Two parallel side plates form the frame of a robot's welding gun, with an electric actuator hung between them on trunnions. We need a piece that ties the plates together above it.

Work from the trunnion axis, midway between the plates. Their inner faces are 55 mm to either side. Each plate has three M8 clearance holes 62 mm above the axis, at 45 mm behind it, directly over it and 45 mm ahead. The plates end 74 mm above the axis, and run from 64 mm behind to 62 mm ahead. The actuator rocks slightly, and its top comes up to 50 mm.

If the trunnions share the load unevenly, up to 8 kN must cross from plate to plate, acting fore and aft. Every kilogram hangs on the wrist. Spatter and splashed water. 400 a year.

Only 24 mm of height is free between the rocking actuator and the plates' top edge. A flat bar 20 mm high fits, with 2 mm left above and below. It is 116 mm long fore and aft, which covers all three screws and makes it stiff in the direction of the load.

It is 110 mm from plate to plate, and both ends are faced, since that length sets how parallel the plates stand. Three M8 threads in each end are 18 mm deep. At 18 kN a screw, friction carries 3 x 18 x 0.15 = 8.1 kN, just the load asked for. Bending is slight: 8 kN x 55 mm on a 20 x 116 mm section is 10 MPa.

I use 6061-T6 bar for its low mass. 116 mm is no stock width, so each piece is sawn 116 mm long from 120 x 20 mm bar, and the bar's edges are faced down to the 110 mm. Beyond those two faces and their threads it needs no machining.

The model, in OpenSCAD:

```openscad
// Gun bridge. x points ahead, y up and z from plate to plate. The trunnion axis is at x = 0, y = 210, and z = 0 is midway between the plates.

$fn = 96;
eps = 0.5;

PITCH = 1.25;
POINT = 140;

GUN_GAP = 55;
BRIDGE_SCREWS = [for (x = [-45, 0, 45]) [x, 272]];
BRIDGE = [-58, 58, 262, 282];
SCREW_D = 8;
SCREW_DEPTH = 18;

// The depth of a hole's full diameter.
function drill_depth(depth) = depth + 2.5 * PITCH;

// A tapped blind hole that goes down from z = 0.
module tap(d, depth) {
    r = d / 2;
    core = (d - PITCH) / 2;
    deep = drill_depth(depth);
    rotate_extrude()
        polygon([
            [0, eps], [r, eps], [r, -depth], [core, -depth],
            [core, -deep], [0, -deep - core / tan(POINT / 2)]
        ]);
}

module screws() {
    for (at = BRIDGE_SCREWS)
        translate([at[0], at[1], GUN_GAP])
            tap(SCREW_D, SCREW_DEPTH);
}

difference() {
    translate([BRIDGE[0], BRIDGE[2], -GUN_GAP])
        cube([BRIDGE[1] - BRIDGE[0], BRIDGE[3] - BRIDGE[2], 2 * GUN_GAP]);

    // near screws
    screws();

    // far screws
    mirror([0, 0, 1]) screws();
}
```
